A servo rotor is a pile of steel sheets with permanent magnets round it. Each end of the pile needs a closing part.

From the rotor's axis:
- Shaft: 42 mm diameter.
- Magnets: out to 112 mm diameter, north and south in turn. Their ends must be covered without leading their field across.
- A glass band of 112 mm inner diameter is wound over magnets and both closing parts.
- Pile: eight windows of 20 mm on a 70 mm circle. Balancing putty goes into them from outside and must stay there at 3000 rpm.
- A shaft collar of 48 mm presses on one end, a ring of 58 mm on the other.
- Axial room: 2.5 mm.
- 12,000 a year, both ends alike.

A steel plate would bridge neighbouring north and south magnets and short part of their field, so this one is aluminium, 5052-H32. It is a flat disc with round holes, pierced and blanked in one die.

At 2 mm it fits the axial room. Its outside is 111.8 mm, just under the magnets, so it covers their ends but doesn't lift the band off them. The bore of 42.05 mm slides on the shaft.

Eight 10 mm holes sit over the middles of the windows. Putty goes in through them, and the 5 mm of plate left round each hole keeps it from coming out endways. The holes begin 30 mm from the axis, so neither the collar nor the 58 mm ring covers them. The disc has no front or back and serves both ends.

The part in CadQuery (millimetres):

```python
"""End plate."""

import cadquery as cq

POLES = 8
MAGNET_T = 4.5
CORE_D = 103
CORE_BORE_D = 42.05
END_PLATE_T = 2
WINDOW_D, WINDOW_CIRCLE_D = 20, 70  # under the middle of each pole, where the flux parts
MAGNETS_D = CORE_D + 2 * MAGNET_T
END_PLATE_D = MAGNETS_D - 0.2

result = (
    cq.Workplane("XY")
    .circle(END_PLATE_D / 2)
    .circle(CORE_BORE_D / 2)
    .polarArray(WINDOW_CIRCLE_D / 2, 0, 360, POLES)  # for balancing putty
    .circle(WINDOW_D / 4)
    .extrude(END_PLATE_T)
)
```
